Each scrub roller is driven at one end through a 12 mm spindle at 600 rpm. This piece carries that spindle in the deck's side plate; 1,200 a year.

Take the side plate's outer face as datum. The plate is 5 mm thick, with a 40.1 mm hole and three M4 threads on a 50 mm circle. The spindle runs in two sealed bearings, 12 × 28 × 8 mm, pressed on it with a 15 mm spacer between their inner rings. The bearings lie from 5 mm outside the datum to 26 mm inside.

Outside, a pulley wider than the screw circle turns from 9 mm out. Inside, the roller's end begins at 10 mm and is hollow, 44 mm across and 22 mm deep. The belt pulls with up to 315 N, 18 mm outside; the floor loads the roller's end with 135 N, 40 mm inside. Water and detergent reach everything.

Both bearing seats must share one axis, so I turn the piece from 6061-T6 and anodise it against the detergent.

A 39.9 mm body passes through the plate and into the roller's hollow end, 2 mm clear all round, which costs no deck width. A 60 mm flange, 5 mm thick, takes the three screws. Their low heads end about 7 mm out, under the pulley at 9 mm.

The bearings' middles are 23 mm apart. With the belt 17 mm beyond the outer one, 315 N puts about 235 N on the inner bearing and 550 N on the outer. The roller's 135 N adds at most 240 N to the inner one. Both loads are light for this size.

The seats are 28.03 mm. The inner rings turn and are pressed on the spindle, so the outer rings slip in and are bonded with retaining compound. Between the seats the bore narrows to 24 mm, a 2 mm shoulder for each bearing.

The model, in CadQuery:

```python
"""Bearing housing."""

import cadquery as cq

CLEAR = {3: 3.4, 4: 4.5, 5: 5.5, 6: 6.6, 8: 9}

HOUSING_PCD = 50

LEAD_IN = 0.5

pcd = HOUSING_PCD
count = 3
start = 90

body = (
    cq.Workplane("XY")
    .workplane(offset=-26)
    .circle(39.9 / 2)
    .extrude(26)
    .faces("<Z")
    .edges()
    .chamfer(LEAD_IN)
)

flange = cq.Workplane("XY").circle(60 / 2).extrude(5).edges("%CIRCLE").chamfer(LEAD_IN)

# Through bore with a bearing seat at each end
piece = (
    flange.union(body)
    .faces(">Z").workplane().hole(24)
    .faces(">Z").workplane().hole(28.03, 8)
    .faces("<Z").workplane().hole(28.03, 8)
)

# A lead-in on each corner of the bore that stands out
piece = (
    piece.faces("<Z or >Z").edges(cq.selectors.RadiusNthSelector(0)).chamfer(LEAD_IN)
    .edges(cq.selectors.RadiusNthSelector(0)).chamfer(LEAD_IN)
)

result = (
    piece.faces(">Z")
    .workplane()
    .polarArray(pcd / 2, start, 360, count)
    .hole(CLEAR[4])
)
```
